Between a small driving gear and the gear on a robot's wrist lies a gap that a third, free-running gear has to bridge.

Interfaces, with depth measured from the floor of the gear pocket:
- driver: 24 teeth, 57 mm from this gear's axis; driven gear: 88 teeth, 89 mm away on the opposite side; both module 1, 20 degrees, teeth from 2 to 16 mm;
- bearing: double-row, 30 x 47 x 13 mm, class C3, from 1 to 14 mm, on a fixed pin;
- a cover closes the pocket at 18.5 mm, and its walls leave 48 mm around the axis.

Each mesh carries up to 2,500 N, in both directions. Both centre distances are set at assembly, and play must be as small as possible. It runs in grease at up to 55 rpm. 500 a year are needed.

The two centre distances both lead to 90 teeth, 92 mm over the tips, with 2 mm to the pocket's wall.

Every tooth is bent one way by the driver and the other way by the driven gear, at about 400 MPa in the peak. That calls for 16MnCr5, hobbed, case-hardened and ground. As both centres are adjustable, the teeth are thinned by only 0.005 mm.

The two tooth forces point the same way, so the bearing takes up to 5,000 N. Its outer ring turns under that fixed load and would creep in a loose seat. The bore is therefore 46.97 mm, a firm press fit, and the C3 clearance makes up for the squeeze. A lip with a 43 mm opening stops the bearing at the cover side. The bearing stands 1 mm out on the other side, so the gear itself touches neither pin nor floor. The body stays solid, which keeps the pressed seat round.

The model, in CadQuery:

```python
"""J5 idler. z = 0 is the gear's face toward the pocket's floor, at 2 mm depth; z runs toward the cover."""

import math
import cadquery as cq


def polar(r, angle):
    return r * math.cos(math.radians(angle)), r * math.sin(math.radians(angle))


BEARINGS = {"3906": (30, 47, 13)}
TIGHT = 0.03
FINE_BACKLASH = 0.005
MODULE, FACE = 1, 14  # wrist gears
J5_IDLER = 90
IDLER_BEARING_AT = -1
IDLER_BEARING_W = BEARINGS["3906"][2]


def gear(teeth, module, width, backlash):
    """A disc with involute teeth of 20 degrees; one stands on +x."""
    pitch = module * teeth / 2
    base, root, tip = pitch * math.cos(math.radians(20)), pitch - 1.25 * module, pitch + module
    start = max(base, root + 0.2 * module)

    def involute(r):
        t = math.acos(min(base / r, 1))
        return math.degrees(math.tan(t) - t)

    def half(r):
        return 90 / teeth - math.degrees(backlash * module / 2 / pitch) + involute(pitch) - involute(r)

    def flank(k, s):
        return [polar(r, 360 * k / teeth + s * half(r)) for r in (root, start, pitch, tip)]

    profile = cq.Workplane("XY").moveTo(*flank(0, -1)[0])
    for k in range(teeth):
        up, down = flank(k, -1), flank(k, 1)[::-1]
        if k:
            profile = profile.lineTo(*up[0])
        profile = (
            profile.lineTo(*up[1])
            .threePointArc(up[2], up[3])
            .lineTo(*down[0])
            .threePointArc(down[1], down[2])
            .lineTo(*down[3])
        )
    return profile.close().extrude(width)


IDLER_BORE = 47 - TIGHT
SHOULDER = IDLER_BEARING_AT + IDLER_BEARING_W

# bearing seat with its lead-in, and the smaller opening past the shoulder
bore = (
    cq.Workplane("XZ")
    .polyline([
        (0, 0),
        (24, 0),
        (IDLER_BORE / 2, 0.5),
        (IDLER_BORE / 2, SHOULDER),
        (21.5, SHOULDER),
        (21.5, FACE),
        (0, FACE),
    ])
    .close()
    .revolve(360, (0, 0, 0), (0, 1, 0))
)

result = gear(J5_IDLER, MODULE, FACE, FINE_BACKLASH).cut(bore)
```
